A prosthetic thumb needs a skeleton that carries its drive and swings in a fork.

Datum: swing axis; heights from the hand's base, x toward the back.

- Below: a lock plate, top at 11 mm, screwed on.
- Above: a fixed 3.97 mm pin reaching down to 47.6 mm, with a 2.5 mm spring beneath; fork arm at 52.3 mm. The thumb lifts 2 mm.
- Motor on the axis: 10 × 30 mm, nose 8 × 2 mm, removable downward; side leads at its foot. Its pinion lies at 41.5 to 44 mm.
- Screw at x −11: foot bush 4 × 3 mm, 8 mm collar, 9 × 4 mm thrust bearing under an M10 × 0.75 ring; above it a 14 mm gear, level with the pinion and put on from above.
- Nut: 7 × 7 × 6.1 mm, travel 10 mm, must not turn.
- Links at 3.1 mm either side of the middle.
- Thumb joint: x −32, height 42, 3 mm pin in two bushes 4.5 mm outside and 4 mm long, 8.7 mm fork.
- Covers: two printed halves, joined by 2.2 mm screws through the block at x −24.5, −26.5 and −18.5, heights 25, 31.5 and 20 mm.
- Round the swing axis: a well in the palm, 10 mm in radius.
- Loads: 40 N on the thumb, 180 N along the screw.
- 200 a year.

Motor, screw and joint must stay aligned under load, so one block of 7075 holds all three. It is milled in four set-ups; the foot bush's seat and the small screw threads are finished in a jig. Anodising protects the faces on which nut and pin slide.

The block is 11.6 mm wide, which leaves 0.78 mm beside the motor's bore. Toward the joint it thins to 5.8 mm, so the links pass on both sides. A window guides the nut and stops it at both ends, at 14 and 31.3 mm.

The motor's nose centres in an 8.05 mm bore. A split clamp with an M1.6 screw grips the gearhead, so the motor can be drawn out below. A notch open at the foot lets its leads be laid in with their plug on.

The top boss ends at 50.3 mm, so the fork arm stops the thumb after its 2 mm lift. At the joint a round hub 8.5 mm wide fills the fork with 0.1 mm a side.

The part in CadQuery (millimetres):

```python
"""Thumb frame."""

import math
import cadquery as cq

RUNNING = 0.03
GAP = 0.25  # beside printed faces that move
PITCH = {1.6: 0.35, 2: 0.4, 2.5: 0.45, 3: 0.5, 4: 0.7, 5: 0.8}
LINK_T = 1
LINK_Y = 3.1
LINK_ROOM = LINK_Y + LINK_T + GAP
SCREW_D = 4
MOTOR_D = 10
COLLAR_D = 8
END_FLOAT = 0.05
THRUST_D = 9
THRUST_L = 4
RING_D = 10
RING_PITCH = 0.75
NUT_BACK = 3.5
FRAME_W = 11.6
TIP_D = 2
KNUCKLE_BUSH_D = 4.5
MOTOR_PLAY = 0.05
SLIT = 0.8
CORNER = 1.6  # inside corners of milled outlines
THUMB_PIVOT = (-32, 42)
THUMB_NOSE_R = 4.6
THUMB_HUB_D = 8
THUMB_HUB_HALF = LINK_ROOM - 0.1
BARREL_R = 9.6
BACK_CHAMFER = 1.5
CHAMFER_ANGLE = 30
THUMB_FOOT, DECK_Z, ARCH_Z, ARCH_X, WEB_T = 11, 41.2, (44.3, 48), (-3.8, 5.2, 9), 5.8
MODULE = 0.5
PINION_TEETH = 18
WHEEL_TEETH = 26
THUMB_SCREW_X = -MODULE * (PINION_TEETH + WHEEL_TEETH) / 2
MOTOR_NOSE = (8, 2)
THUMB_THRUST_Z = 34.6
THUMB_COLLAR_Z = 33.6
JAW_AT, JAW_H, JAW_SCREW, JAW_SEAT = (6.8, 33.5), 6.2, (1.6, 1.8, 3.4), 2.8  # split clamp of the motor; its screw's size, hole and counterbore
CLAMP_SAW, SLIT_SAW_AT, JAW_SAW_AT = 25, (JAW_AT[0] + 10, JAW_AT[1]), (6, 12.3)  # the saw's diameter, and its centre at the end of each cut
NOTCH_ANGLE = -22
NOTCH = 3.3
MOUTH_R = 10
MOUTH_D = 5
THUMB_STOPS = (14, 31.3)
SCREW_BUSH = (TIP_D, 4, 3)
ROOT_SCREWS = ((-24.5, 25), (-26.5, 31.5), (-18.5, 20))
SWING_BOSS_D = 7.2
SWING_BOSS_TOP = 50.3
SPRING_FLOOR = 45.1
PIVOT_D = 4
REAMER_SHORT = 0.5
LOCK_SCREWS = ((5.7, 3.9), (-5.7, 3.9), (-5.7, -3.9))


def outline(*corners):
    """A side view drawn anticlockwise round corners (x, z) and rounds (x, z, r); r is negative in a hollow."""
    rounds = [(complex(*c[:2]), c[2] if len(c) > 2 else 0) for c in corners]
    lines = []
    for (a, ra), (b, rb) in zip(rounds, rounds[1:] + rounds[:1]):
        k = (ra - rb) / abs(b - a)
        out = (b - a) / abs(b - a) * complex(k, -math.sqrt(1 - k * k))
        lines.append((a + ra * out, b + rb * out))
    start = lines[0][0]
    view = cq.Workplane("XZ").moveTo(start.real, start.imag)
    for (_, b), (c, _) in zip(lines, lines[1:] + lines[:1]):
        view = view.lineTo(b.real, b.imag)
        if abs(c - b) > 1e-6:
            view = view.tangentArcPoint((c.real, c.imag), relative=False)
    return view.close()


def rod(d, z0, z1, x=0, y=0):
    return cq.Workplane("XY", origin=(x, y, z0)).circle(d / 2).extrude(z1 - z0)


def drill(point, along, mouth, d, depth):
    """A drilled hole with a conical end; its mouth is given as points (diameter, depth)."""
    profile = [(0, -0.5), *mouth, (d, depth - 0.3 * d), (0, depth)]
    tool = cq.Workplane("XZ").polyline([(w / 2, z) for w, z in profile]).close().revolve(360, (0, 0, 0), (0, 1, 0))
    return cq.Workplane(obj=tool.val().moved(cq.Plane(point, normal=along).location))


def tapped(point, along, size, length, run_out=2):
    d = round(size - PITCH[size], 2)
    return drill(point, along, [(size, -0.5), (size, length), (d, length)], d, length + run_out)


def reamed(point, along, d, depth):
    return drill(point, along, [(d, -0.5)], d, depth)


def thumb_frame_outline():
    (front, _, back), top, x = ARCH_X, SWING_BOSS_TOP, THUMB_SCREW_X
    return outline((x - 3.2, THUMB_FOOT), (back, THUMB_FOOT), (back, top), (front, top), (front - CORNER, DECK_Z + CORNER, -CORNER), (x - 9.5, DECK_Z),
                   (-24, 41, -2.3), (*THUMB_PIVOT, THUMB_NOSE_R), (-36.2, 36.9, -CORNER), (-32, 29), (-25, 21), (-17.3, 13.5, -CORNER))


def nut_window():
    """The nut slides on the wall toward which the links pull it, and stops on the window's ends."""
    x0, x1, (z0, z1) = THUMB_SCREW_X - NUT_BACK - RUNNING, THUMB_SCREW_X + NUT_BACK + 0.1, THUMB_STOPS
    window = cq.Workplane("XY").box(x1 - x0, 2 * FRAME_W, z1 - z0, centered=(False, True, False))
    return window.edges("|Y").fillet(CORNER).translate((x0, 0, z0))


WEB = ((-19, 9), (-12, 15), (-11, 27.9), (-24.5, 48), (-42, 48), (-42, 9))  # the frame is thinned here for the links
MOTOR_BORES = {"motor": (MOTOR_D + MOTOR_PLAY, DECK_Z - MOTOR_NOSE[1]), "motor's pilot": (MOTOR_NOSE[0] + MOTOR_PLAY, DECK_Z + 0.5)}
THUMB_RING_Z = THUMB_THRUST_Z + THRUST_L
SPINDLE_BORES = {"thread": (RING_D, THUMB_RING_Z - 0.3), "core": (RING_D - RING_PITCH, THUMB_RING_Z - 1.5), "thrust bearing": (THRUST_D + 0.05, THUMB_THRUST_Z - 0.2),
                 "collar": (COLLAR_D + 0.3, THUMB_COLLAR_Z - END_FLOAT), "screw": (SCREW_D + 0.3, THUMB_STOPS[1] - 1)}
THUMB_FRAME_HOLES = [reamed((THUMB_SCREW_X, 0, THUMB_FOOT), (0, 0, 1), SCREW_BUSH[1], 6),
                     tapped((JAW_AT[0], -SLIT / 2, JAW_AT[1]), (0, -1, 0), JAW_SCREW[0], 3.6, 2.6),
                     *(tapped((x, y, THUMB_FOOT), (0, 0, 1), 2, 5) for x, y in LOCK_SCREWS)]
CHAMFER_W, JAW_CUTS = BACK_CHAMFER / math.tan(math.radians(CHAMFER_ANGLE)), (JAW_AT[1] + JAW_H / 2, JAW_AT[1] - JAW_H / 2 - SLIT)

part = thumb_frame_outline().extrude(FRAME_W / 2, both=True)
back = ARCH_X[2]
for s in (-1, 1):
    corner = [(back, s * (FRAME_W / 2 - CHAMFER_W)), (back, s * FRAME_W / 2), (back - BACK_CHAMFER, s * FRAME_W / 2)]
    part = part.cut(cq.Workplane("XY").polyline(corner).close().extrude(SWING_BOSS_TOP + 1))
for s in (-1, 1):
    part = part.cut(cq.Workplane("XZ").workplane(offset=s * WEB_T / 2).polyline(WEB).close().extrude(s * FRAME_W))
part = part.union(cq.Workplane("XZ").moveTo(*THUMB_PIVOT).circle(THUMB_HUB_D / 2).extrude(THUMB_HUB_HALF, both=True))

pinion = (
    cq.Workplane("XY")
    .box(ARCH_X[1] - THUMB_SCREW_X, 2 * FRAME_W, ARCH_Z[0] - DECK_Z, centered=(False, True, False))
    .translate((THUMB_SCREW_X, 0, DECK_Z))
)
part = part.cut(nut_window()).cut(pinion)
part = part.cut(cq.Workplane("XZ").moveTo(*THUMB_PIVOT).circle(KNUCKLE_BUSH_D / 2).extrude(FRAME_W, both=True))
part = part.cut(cq.Workplane("XZ").pushPoints(ROOT_SCREWS).circle(1.2).extrude(FRAME_W, both=True))
for d, z in MOTOR_BORES.values():
    part = part.cut(rod(d, THUMB_FOOT, z))
for d, z in SPINDLE_BORES.values():
    part = part.cut(rod(d, z, DECK_Z, THUMB_SCREW_X))

# Split clamp that grips the gearhead
part = part.cut(cq.Workplane("XZ").moveTo(*SLIT_SAW_AT).circle(CLAMP_SAW / 2).extrude(SLIT / 2, both=True))
for z in JAW_CUTS:
    part = part.cut(rod(CLAMP_SAW, z, z + SLIT, *JAW_SAW_AT))
part = part.cut(cq.Workplane("XZ").moveTo(*JAW_AT).circle(JAW_SCREW[1] / 2).extrude(-JAW_SEAT))
part = part.cut(cq.Workplane("XZ").workplane(offset=-JAW_SEAT).moveTo(*JAW_AT).circle(JAW_SCREW[2] / 2).extrude(-FRAME_W))

# Boss in which the swing pin runs, with the seat of its spring
part = part.cut(
    cq.Workplane("XY", origin=(0, 0, ARCH_Z[1]))
    .circle(BARREL_R + 0.5)
    .circle(SWING_BOSS_D / 2)
    .extrude(SWING_BOSS_TOP - ARCH_Z[1])
)
part = part.cut(rod(PIVOT_D, SPRING_FLOOR + REAMER_SHORT, SWING_BOSS_TOP))
part = part.cut(rod(PIVOT_D - 0.2, SPRING_FLOOR, SWING_BOSS_TOP))

# the leads are laid in from below, with their plug on
lead_notch = (
    cq.Workplane("XY")
    .box(MOTOR_D, NOTCH, NOTCH)
    .translate((MOTOR_BORES["motor"][0] / 2, 0, THUMB_FOOT + NOTCH / 2))
    .rotate((0, 0, 0), (0, 0, 1), NOTCH_ANGLE)
)
mouth = rod(MOUTH_D, THUMB_FOOT, THUMB_FOOT + MOUTH_D, MOUTH_R).rotate((0, 0, 0), (0, 0, 1), NOTCH_ANGLE)  # room for their bend
part = part.cut(lead_notch).cut(mouth)
for hole in THUMB_FRAME_HOLES:
    part = part.cut(hole)

result = part
```
